Background: in a 200 A meter socket, a spring jaw grips each meter blade. On the load side this part carries the jaw and passes its current to a strap behind.

Requirements (mm; y from the meter's centre, x from the blade's middle):
- The jaw sits in front, is 19 long and centred at y = -36.5. An M5 screw comes through from behind into a nut in the jaw.
- The jaw must not twist about that screw; the upper edge of its foot, at y = -27, has a half-round notch of 4.2 diameter for this.
- The strap's M6 stud comes through from behind at y = -16.5, with a 14 washer in front.
- The moulded base has clips at y = -33.5 and -43.5. They leave 26.4 of width and 3.2 of height, and their lips start 8.5 from the middle. The part slides in from below.
- An insulating wall stands at y = -8.
- An optional bypass horn needs an M4 thread at y = -60.5 and a 7 x 7 window at y = -51.5.
- 18,000 a year.

All of this lies in one plane, so it is a flat blank of 3 mm copper, 26 mm wide and 58.5 mm long. At 18,000 a year it is pierced, threaded and blanked in a die, then tumbled and tinned.

The thickness fits the clips with 0.2 mm to spare. Between jaw and stud the plate narrows to a 20 mm waist, where 200 A over 60 mm² make 3.3 A/mm².

To keep the jaw square I need a pin, but a separate one would be a loose part. The die half-shears a 4 mm peg instead, 1.2 mm high, at y = -27. It enters the jaw's notch with 0.2 mm of play.

The screw hole is 5.5 mm and the stud hole 6.6 mm, both clear, as the threads are in the nuts. The upper end stops at y = -8.5, just short of the insulating wall, and still seats the whole washer. Corners are rounded to 1.2 mm.

CAD program (build123d, mm):

```python
"""Load plate."""

from build123d import *

SIDES = (-1, 1)
CLEAR = {4: 4.5, 5: 5.5, 6: 6.6, 8: 9, 10: 10.5}
JAW_SPAN = 73
BLADE_W = 19
JAW_AT = JAW_SPAN / 2
PEG, PEG_H, PEG_Y = 4, 1.2, JAW_AT - BLADE_W / 2  # half-shear on a plate that keeps its jaw square
BAR = 3  # jaw plates and straps
PLATE_W, PLATE_WAIST, PLATE_R = 26, 20, 1.2
HORN_Y, HORN_KEY, HORN_KEY_Y = 60.5, 7, 51.5  # M4 and window for an optional bypass horn
LOAD_PLATE_Y, LOAD_WAIST_Y, LOAD_STUD_Y = (-67, -8.5), (-49, -20), -16.5
CUT = Mode.SUBTRACT


def field(x0, x1, y0, y1, r=0):
    """A rectangle by its edges."""
    with BuildSketch() as shape:
        with Locations(((x0 + x1) / 2, (y0 + y1) / 2)):
            Rectangle(abs(x1 - x0), abs(y1 - y0))
        if r:
            fillet(shape.vertices(), r)
    return shape.sketch


def pads(spots, w, h, r=0):
    """Rectangles about their middles."""
    with BuildSketch() as shape:
        with Locations(*spots):
            Rectangle(w, h)
        if r:
            fillet(shape.vertices(), r)
    return shape.sketch


def discs(spots, d):
    with BuildSketch() as shape:
        with Locations(*spots):
            Circle(d / 2)
    return shape.sketch


def along_z(sketch, z0, z1, mode=Mode.ADD, draft=0):
    """Extrudes a sketch drawn in (x, y); with draft it narrows from z0 to z1."""
    faces = [face if z1 > z0 else -face for face in (Plane.XY.offset(z0) * sketch).faces()]
    extrude(faces, amount=abs(z1 - z0), taper=draft, mode=mode)


span = LOAD_PLATE_Y
waist = LOAD_WAIST_Y
stud = LOAD_STUD_Y
way = -1

with BuildPart() as plate:
    along_z(field(-PLATE_W / 2, PLATE_W / 2, *span), 0, BAR)
    for i in SIDES:
        along_z(field(i * PLATE_WAIST / 2, i * PLATE_W, *waist), 0, BAR, CUT)
    if way < 0:
        along_z(pads([(0, -HORN_KEY_Y)], HORN_KEY, HORN_KEY), 0, BAR, CUT)
    fillet(plate.edges().filter_by(Axis.Z), PLATE_R)
    for y, d in ((stud, CLEAR[6]), (way * JAW_AT, CLEAR[5]), (way * HORN_Y, 4)):
        along_z(discs([(0, y)], d), 0, BAR, CUT)
    along_z(discs([(0, way * PEG_Y)], PEG), BAR, BAR + PEG_H)
    along_z(discs([(0, way * PEG_Y)], PEG), 0, PEG_H, CUT)

result = plate.part
```
